Rear half of a small aerial camera's case. It closes the case, clamps the circuit board and must slide into a holder.

Datum: the camera's axis, on the plane where the halves meet; x across, y up, depth toward the back, in mm. The front half is 52 × 35 there. The 47 × 30 board, 1 thick, lies against the plane from the front. Screws of 1.7 × 6 go forward through the board at (−21, 12.5) and (21, −12.5), seen from the front, into the front half.

On the board's back sits a card holder, 15 wide and 1.8 deep, whose mouth reaches the bottom wall at x 0. Fingers must reach the card.

The holder's pocket leaves 0.1 round the case and ends 8 behind the plane. As the case slides in, a catch 11 wide passes over its top, 0.8 below the case's upper edge, and may not be lifted by this half. 50,000 a year.

The pocket gives the outside: a tray of 52 × 35 mm, 8 mm deep, that narrows by 1° toward the back. The same taper lets it leave the mould and guides it into the holder. It is moulded in ABS with walls of 1.1 mm.

Two bosses inside reach forward to the parting plane and press the board against the front half, so the screws that close the case also fix the board. Each head lies in a deep well on a 1.4 mm floor. From there a 6 mm screw passes the board and has 3.6 mm left for the front half.

A track in the top, 12 mm wide and 0.85 mm deep, lets the catch pass without touching. The wall follows it inward, so it keeps its thickness there.

The card's slot is 15.4 × 2 mm and opens at the parting edge. The mould's core forms it together with the inside and the screw holes, without a slide.

The part in CadQuery (millimetres):

```python
"""Camera back. z points up and y toward the back; the camera's axis lies at z 50.5, and the plane where the halves meet at y -20."""

import math
import cadquery as cq

THIN_WALL = 1.1
DRAFT = 1
BOSS_DRAFT = 0.6
PLAY = 0.1
WELL_FLOOR = 1.4
SMALL_CLEAR_D = 2
SMALL_WELL_D = 3.6
SMALL_WELL_BOSS_D = 5.8
CAMERA_W, CAMERA_H, CAMERA_Z = 52, 35, 50.5
CAMERA_SEAM_Y = -20
CAMERA_BACK_Y = -12
CAMERA_SCREWS = [(-21, 12.5), (21, -12.5)]
CARD_HOLDER = (15, 15, 1.8)  # push-push, for a microSD card; its mouth lies in the case's wall, so the card stands out
CRADLE_TONGUE_W = 11
CRADLE_BARB = 0.6


def slope(angle):
    return math.tan(math.radians(angle))


def turned(*profile):
    """A solid of revolution about y through (diameter, y) corners."""
    return cq.Workplane("XY").polyline([(d / 2, y) for d, y in profile]).close().revolve(360, (0, 0), (0, 1))


def post(d, tip_y, root_y, draft=BOSS_DRAFT):
    """A round boss: d across at its tip, and wider by its draft toward the root."""
    return turned((0, tip_y), (d, tip_y), (d + 2 * slope(draft) * abs(root_y - tip_y), root_y), (0, root_y))


def well(seat_y, mouth_y, through_y, d, hole):
    """The counterbore that a screw's head lies in, and the hole for its shank."""
    mouth_d = d + 2 * slope(BOSS_DRAFT) * abs(mouth_y - seat_y)
    return turned((0, mouth_y), (mouth_d, mouth_y), (d, seat_y), (hole, seat_y), (hole, through_y), (0, through_y))


def plinth(width, height, y0, y1, z, draft=DRAFT, corner=0.0):
    """A block along y, centred at height z, width x height at y0, that narrows by its draft toward y1 (or widens, if the draft is negative)."""
    def outline(less):
        sketch = cq.Sketch().rect(width - 2 * less, height - 2 * less)
        return sketch.vertices().fillet(corner - less).reset() if corner else sketch
    end = outline(slope(draft) * abs(y1 - y0)).moved(cq.Location((0, 0, y0 - y1)))
    return cq.Workplane("XZ", origin=(0, y0, z)).placeSketch(outline(0), end).loft(ruled=True)


def case_form(y1, more=0.0):
    """The camera's outside from its seam to y1, grown by more; it narrows from its seam."""
    return plinth(CAMERA_W + 2 * more, CAMERA_H + 2 * more, CAMERA_SEAM_Y, y1, CAMERA_Z, DRAFT, max(1.5 + more, 0.6))


CAMERA_SEAT_Y = CAMERA_SEAM_Y + WELL_FLOOR


def barb_track(wall=0.0):
    """The shallow track in the camera's top that the holder's catch passes along."""
    return plinth(CRADLE_TONGUE_W + 1 + 2 * wall, 2 * (CRADLE_BARB + 0.25 + wall), CAMERA_SEAM_Y, CAMERA_BACK_Y, CAMERA_Z + CAMERA_H / 2, -DRAFT)


def card_slot():
    width, depth, bottom = CARD_HOLDER[0] + 4 * PLAY, CARD_HOLDER[2] + 2 * PLAY, CAMERA_Z - CAMERA_H / 2
    return cq.Workplane("XY", origin=(0, CAMERA_SEAM_Y, bottom - 1)).box(width, depth, 3, centered=(True, False, False))


boss = post(SMALL_WELL_BOSS_D, CAMERA_SEAM_Y, CAMERA_BACK_Y)
screw_well = well(CAMERA_SEAT_Y, CAMERA_BACK_Y + 1, CAMERA_SEAM_Y - 1, SMALL_WELL_D, SMALL_CLEAR_D)

cavity = case_form(CAMERA_BACK_Y - THIN_WALL, -THIN_WALL).cut(barb_track(THIN_WALL))
for x, z in CAMERA_SCREWS:
    cavity = cavity.cut(boss.translate((x, 0, CAMERA_Z + z)))

back = case_form(CAMERA_BACK_Y).cut(cavity).cut(barb_track()).cut(card_slot())
for x, z in CAMERA_SCREWS:
    back = back.cut(screw_well.translate((x, 0, CAMERA_Z + z)))

result = back
```
